- Two of these, face to face on one shaft, raise and lower a toy microscope's stage. Their teeth must line up with each other.
- Shaft: 3.5 mm, with a straight knurl 3.7 mm across under the pinions.
- Two racks, module 0.7, 20°, teeth thinned for backlash. Reference line 4.1 mm from the shaft's axis; each rack lies 3.3 to 9.6 mm from the middle plane.
- Between the racks a screw head, 4.9 mm across, comes within 3.27 mm of the shaft's axis.
- Bearing faces 12.2 mm either side of the middle plane limit the pair.
- One turn should move the stage 20 to 28 mm.
- Worst load: 86 N at the teeth, shared by the pair, when the stage is forced against its stop.
- Greased, indoors.
- 200,000 a year.

Eleven teeth of module 0.7 move the stage π x 0.7 x 11 = 24.2 mm a turn. So few teeth would be undercut at the root, so the profile is shifted outward by 0.35 module; (17 - 11)/17 = 0.35 is what it takes. This also suits the rack's distance.

Moulded acetal runs quietly against the rack and has the strength: 43 N/(6.3 x 0.7 x 0.3) = 32 MPa at the tooth root, about half its limit. The wall between bore and root is 1.5 mm.

The bore is 3.46 mm, a press fit on the knurl. Inward, a 6 mm hub passes the screw head with 0.27 mm to spare. It ends in a half-round dog, 1.5 mm long, that interlocks with its twin. The dogs line up the teeth and space the pair.

A 1.5 mm flange at the outer end takes the gate, away from the teeth, and stops 0.2 mm short of the bearing.

The model, in CadQuery:

```python
"""Pinion. z = 0 is the outer end of its teeth, 10.5 mm from the middle plane; z runs toward that plane."""

import cadquery as cq
from math import acos, cos, pi, radians, sin, tan

SHAFT_D = 3.5
KNURL_FIT = 0.04
MODULE = 0.7
TEETH = 11
SHIFT = 0.35
GEAR_Y = 3
GEAR_W = 7.5
DOG_L = 1.5


def post(d, z0, z1, draft=0):
    """A round post or pin, d across at z0, that narrows toward z1 by its draft."""
    end = d / 2 - abs(z1 - z0) * tan(radians(draft))
    return cq.Workplane("XZ").polyline([(0, z0), (d / 2, z0), (end, z1), (0, z1)]).close().revolve()


def block(length, width, z0, z1, draft=0):
    """A block of that size at z0, which narrows toward z1 by its draft."""
    inset = 2 * abs(z1 - z0) * tan(radians(draft))
    return (
        cq.Workplane("XY", origin=(0, 0, z0))
        .rect(length, width)
        .workplane(offset=z1 - z0)
        .rect(length - inset, width - inset)
        .loft(ruled=True)
    )


pitch, middle = MODULE * TEETH / 2, GEAR_W + GEAR_Y
base, root, tip = pitch * cos(radians(20)), pitch - MODULE * (1.25 - SHIFT), pitch + MODULE * (1 + SHIFT)
involute = lambda r: tan(acos(min(1, base / r))) - acos(min(1, base / r))
half = (pi / 2 + 2 * SHIFT * tan(radians(20))) / TEETH + involute(pitch)
flank = [(r, half - involute(r)) for r in (base + (tip - base) * k / 4 for k in range(5))]
left, right = [[(r * cos(a), s * r * sin(a)) for r, a in flank] for s in (1, -1)]

tooth = (
    cq.Workplane("XY")
    .lineTo(*left[0])
    .spline(left[1:], includeCurrent=True)
    .lineTo(*right[-1])
    .spline(right[-2::-1], includeCurrent=True)
    .close()
    .extrude(GEAR_W)
)

part = cq.Workplane("XY").circle(root).extrude(GEAR_W)
for i in range(TEETH):
    part = part.union(tooth.rotate((0, 0, 0), (0, 0, 1), 360 * i / TEETH))

part = part.union(post(2 * tip + 0.6, -1.5, 0))
part = part.union(post(6, GEAR_W, middle + DOG_L / 2, 1.5))
# the two hubs interlock, which spaces the pinions and lines up their teeth
part = part.cut(block(8, 8, middle - DOG_L / 2, middle + DOG_L, -2).translate((0, -4, 0)))
part = part.cut(post(SHAFT_D - KNURL_FIT, -1.5, GEAR_W))
part = part.cut(post(SHAFT_D + 0.3, GEAR_W - 0.5, middle + DOG_L, -1))

result = part
```
